The moving link of a contactor pole joins two fixed contacts and carries 228 A. We need its conductor, without the tips.

Distances are from its central axis, along the current unless noted.
- Contact tips, 18 mm wide and 12 mm long, sit under it at ±31.
- It slides on a 7 mm bush and must tilt slightly, so that both tips seat.
- Guides on either side of the middle stand 22.5 mm apart, each 6 mm long and 4.3 mm thick.
- A steel yoke, 28 mm long, straddles its middle with a channel 22.3 mm wide and 4.7 mm deep. Notches 6.4 mm wide in its sides fit round the guides. The yoke must rest on the bridge, not on the steel plate beneath.
- At each end it moves through notches in steel splitter plates: 26 mm wide out to 39, then narrowing evenly to 3 mm at 44.5. It must not touch them, and should hand the arc over to them.
- A spring presses on the middle with 77 N. In a 17 kA fault the total there is about 312 N, estimated.
- Room air -20 to +50 °C; 3,000 a year.

It is a flat bar of 5 mm copper, laser cut, 22 mm wide and 80 mm long. Flat works because the tips already provide the height.

Beside the central hole, (22 - 7.4) x 5 = 73 mm² remain, so the current there is 228 / 73 = 3.1 A/mm². In a fault the middle sees at most 156 x 31 / 61 mm³ = 80 MPa, which is to be tested. Copper softened by brazing yields at about 50 to 70 MPa, so the bar must be half-hard, and its middle held in a cooled jaw while the tips are brazed on. The thickness also exceeds the yoke's 4.7 mm channel, so the yoke's legs hang 0.3 mm clear of the plate beneath.

The hole is 7.4 mm on a 7 mm bush. That play lets the bridge tilt until both tips touch. The guides, 0.25 mm away on either side, are too short to keep it from turning: alone they would allow 4°, and it would touch the splitters. The yoke, notched round the guides, holds it to about 1.5°, or 1 mm at 37 mm out, where the splitters leave 2 mm.

Past the tips each end tapers over 3 mm to a nose 10 mm wide, which leads the arc off the tip toward the splitters. A square end of that length would hit them: at 40 mm out, the notch is under 22 mm wide.

After brazing on the tips, the bridge is silver plated.

The model, in FreeCAD:

```python
"""Contact bridge. Its noses lead the arcs off the tips into the splitters' notches."""

import FreeCAD as App
import Part
from FreeCAD import Vector

BAR_T = 5
TIP = (18, 12, 2)
TIP_Y = 31
BRIDGE_W, BRIDGE_HOLE, BRIDGE_NOSE, BRIDGE_R = 22, 7.4, (10, 3), 2  # a nose beyond each tip: width at its end, length

shoulder, (nose_w, nose_l) = TIP_Y + TIP[1] / 2, BRIDGE_NOSE
end = [(BRIDGE_W / 2, shoulder), (nose_w / 2, shoulder + nose_l), (-nose_w / 2, shoulder + nose_l), (-BRIDGE_W / 2, shoulder)]
points = [Vector(x, y, 0) for x, y in end + [(-x, -y) for x, y in end]]
blank = Part.Face(Part.makePolygon(points + points[:1]))
bridge = blank.extrude(Vector(0, 0, BAR_T))
corners = [e for e in bridge.Edges if abs(e.CenterOfMass.z - BAR_T / 2) < 1e-6]
bridge = bridge.makeFillet(BRIDGE_R, corners)
bridge = bridge.cut(Part.makeCylinder(BRIDGE_HOLE / 2, BAR_T + 2, Vector(0, 0, -1)))

result = bridge
Part.show(result)
```
